Drive, circuit board and air valves on a router's carriage sit under a folded cover that is open at both sides, and each side needs a panel that a fitter can take off by itself (120 a year). From the front lower corner, the cover's outline runs 355 mm back, 280 mm up, then slopes to a point 255 mm back and 418 mm up, and returns to the front; M5 threads lie at its edge at (340.5, 40), (340.5, 250), (20, 403.5) and (225, 403.5). The cover stands on a shelf 20 mm thick, with M5 threads in its side 10 mm below the top, 40 and 315 mm back; chips must be kept off the parts inside.

The panel only keeps chips off, so it is flat 2.5 mm DC01 sheet, laser cut and powder coated. It follows the cover's outline exactly and lies on the edges of its back, slope and top.

Along the bottom the screws have to reach the shelf, so two tabs 24 mm wide hang 19 mm below the panel's edge. They end 1 mm short of the shelf's underside and catch nothing below it. Tabs instead of a full strip leave the rest of the shelf's side free, but the joint between them is not dust-tight.

All six holes are 6.5 mm for M5, which absorbs the tolerance between the folded cover and the machined shelf. With no folds and no countersinks, the same part fits left and right.

The part in build123d (millimetres):

```python
"""Tower side. Comes off by itself, for the X drive, the board and the valves."""

from build123d import *

Y = Vector(0, 1, 0)


def both(size, centre=0):
    return [centre - size, centre + size]


def grid(xs, ys, zs):
    xs, ys, zs = (v if isinstance(v, list) else [v] for v in (xs, ys, zs))
    return [(x, y, z) for x in xs for y in ys for z in zs]


WIDE = {5: 6.5, 6: 7.5}  # clearance in panels and across bends
MOUNT_T = 20
TOWER_T = 2.5
TOWER = [(355, 0), (355, 280), (255, 418), (0, 418)]
TOWER_SCREW_X = [40, 315]
TOWER_LUG = (24, 6)
ON_BASE = (Align.CENTER, Align.CENTER, Align.MIN)


def span(size):
    """Limits of a size: a pair stands as it is, a number is centred."""
    return tuple(sorted(size)) if isinstance(size, tuple) else (-size / 2, size / 2)


def pegs(spots, way, d, length, mode=Mode.ADD):
    with Locations(*[Plane(spot, z_dir=way) for spot in spots]):
        Cylinder(d / 2, length, align=ON_BASE, mode=mode)


def holes(spots, way, d, depth):
    pegs(spots, way, d, depth, Mode.SUBTRACT)


def raise_sketch(sketch, plane, length, mode=Mode.ADD):
    low, high = span(length)
    extrude(plane.offset(low) * sketch, high - low, dir=plane.z_dir, mode=mode)


def prism(plane, outline, length, mode=Mode.ADD, radius=0):
    with BuildSketch() as section:
        Polygon(*outline, align=None)
        if radius:
            fillet(section.vertices(), radius)
    raise_sketch(section.sketch, plane, length, mode)


def pad(plane, u, v, length, radius, mode=Mode.ADD):
    """A rectangle with round corners, raised from a plane."""
    (u0, u1), (v0, v1) = span(u), span(v)
    prism(plane, [(u0, v0), (u1, v0), (u1, v1), (u0, v1)], length, mode, radius)


def tower_lugs(y):
    inset = TOWER_T + TOWER_LUG[0] / 2
    return grid(TOWER[0][0] - inset, y, [40, 250]) + grid([20, 225], y, TOWER[-1][1] - inset)


with BuildPart() as side:
    prism(Plane.XZ, [(0, 0), *TOWER], TOWER_T)
    for x in TOWER_SCREW_X:
        pad(Plane.XZ, tuple(both(12, x)), 2 * MOUNT_T - 2, TOWER_T, 4)
    holes(grid(TOWER_SCREW_X, -TOWER_T / 2, -MOUNT_T / 2) + tower_lugs(-TOWER_T / 2), Y, WIDE[5], TOWER_T)

result = side.part
```
